In a below-knee leg the shin may twist 10 degrees each way against elastomer buffers while it also slides 6 mm at every step. This part links the two motions. Its seat in the housing is z = 0.

Two ground steel pins, 6 mm in diameter, rise from the shin's piston at 17.5 mm radius, opposite each other. They slide through the part and turn it; they may stray by 0.1 mm. A fixed 22 mm plunger passes the centre. The lid's face is at z = 1.7 and the housing is 51 mm inside. Two curved pockets in the lid, 12 mm wide and 6 deep, run round the pins' circle. At their ends sit buffers, 11 mm in diameter and 5.5 long, 45.6 degrees to each side of each pin.

Twist reaches 10 N m. At full stroke the piston lands on the part with up to 1.8 kN. 500 are needed yearly.

Steel pins slide in it at every step, so the ring is phosphor bronze. It is turned first, then its vanes and slots are milled.

A flat ring of 50.6 mm outside and 1.5 mm thick turns in the 1.7 mm gap. When the piston lands, the ring passes the load to the lid over a broad face.

Two curved vanes, 11 mm wide, stand up into the lid's pockets. Their round ends reach just far enough to squeeze each buffer by 0.3 mm at rest, so there is no lost motion between vanes and buffers. The vanes also make the pin guides 7.2 mm long. At 10 N m each pin presses with 10 / (2 x 0.0175) = 286 N, or under 7 MPa.

The slots are 6.24 mm wide and 7 mm long radially. That leaves 0.12 mm sideways and 0.5 mm radially on each side, more than the pins stray, so they cannot bind. The sideways play lets the shin turn by 0.12 / 17.5 rad, or 0.4 degrees, each way before the ring follows.

CAD program (build123d, mm):

```python
"""Torsion ring, drawn at its height in the pump: its seat, z = 0 in the brief, is at z = 134.5 here. The vanes point up."""

from build123d import *

UP = (0, 0, 1)
RUN = 0.03  # play of the ring's bore round the plunger, on the radius


def outline(corners, plane=Plane.XY):
    """A sketch through corners (u, v); (u, v, r) is rounded by r, and (u, v, 0, r) is reached by an arc of radius r."""
    with BuildSketch(mode=Mode.PRIVATE) as sketch:
        with BuildLine():
            for a, b in zip((corners[-1], *corners), corners):
                RadiusArc(a[:2], b[:2], b[3]) if len(b) == 4 else Line(a[:2], b[:2])
        make_face()
        for u, v, radius in (c for c in corners if len(c) == 3):
            fillet(sketch.vertices().sort_by_distance((u, v, 0))[0], radius)
    return plane * sketch.sketch


def half_section(corners):
    """The sketch of a turned piece, through (radius, z)."""
    return outline(corners, Plane.XZ)


def upward(sketch, z0, z1, mode=Mode.ADD):
    """Extrudes a plan from z0 to z1."""
    extrude(Pos(0, 0, z0) * sketch, z1 - z0, dir=UP, mode=mode)


def oblong(u0, u1, v0, v1, radius=0):
    return [(u, v, radius)[:3 if radius else 2] for u, v in ((u0, v0), (u1, v0), (u1, v1), (u0, v1))]


PUMP_STROKE = 6
PUMP_FLOOR = 118
LID_FACE = 150
PUMP_PISTON_TOP = PUMP_FLOOR + 10.5
TORSION_Z, TORSION_T, TORSION_D = PUMP_PISTON_TOP + PUMP_STROKE, 1.5, 50.6
LID_FOOT = TORSION_Z + TORSION_T + 0.2
GUIDE_R = 17.5
GUIDE_SLOT = (7, 6.24)
PLUNGER_D = 22
VANE_W = 11
VANE_ANGLE = 10
BUFFER_L = 5.5
GUIDES = [(0, GUIDE_R), (0, -GUIDE_R)]


def tracks(width, angle):
    """The plan of the two curved vanes, whose round ends are centred at this angle to each side of the guide pins."""
    with BuildSketch(mode=Mode.PRIVATE) as slots:
        for middle in (90, 270):
            SlotArc(Edge.make_circle(GUIDE_R, start_angle=middle - angle, end_angle=middle + angle), width)
    return slots.sketch


def guide_slot():
    with BuildSketch(mode=Mode.PRIVATE) as slot:
        SlotOverall(*GUIDE_SLOT, rotation=90)
    return slot.sketch.face()


with BuildPart() as ring:
    revolve(half_section(oblong(PLUNGER_D / 2 + RUN, TORSION_D / 2, TORSION_Z, TORSION_Z + TORSION_T)))
    upward(tracks(VANE_W, VANE_ANGLE), TORSION_Z, LID_FOOT + BUFFER_L)
    for x, y in GUIDES:
        upward(Pos(x, y) * guide_slot(), TORSION_Z, LID_FACE, Mode.SUBTRACT)

result = ring.part
```
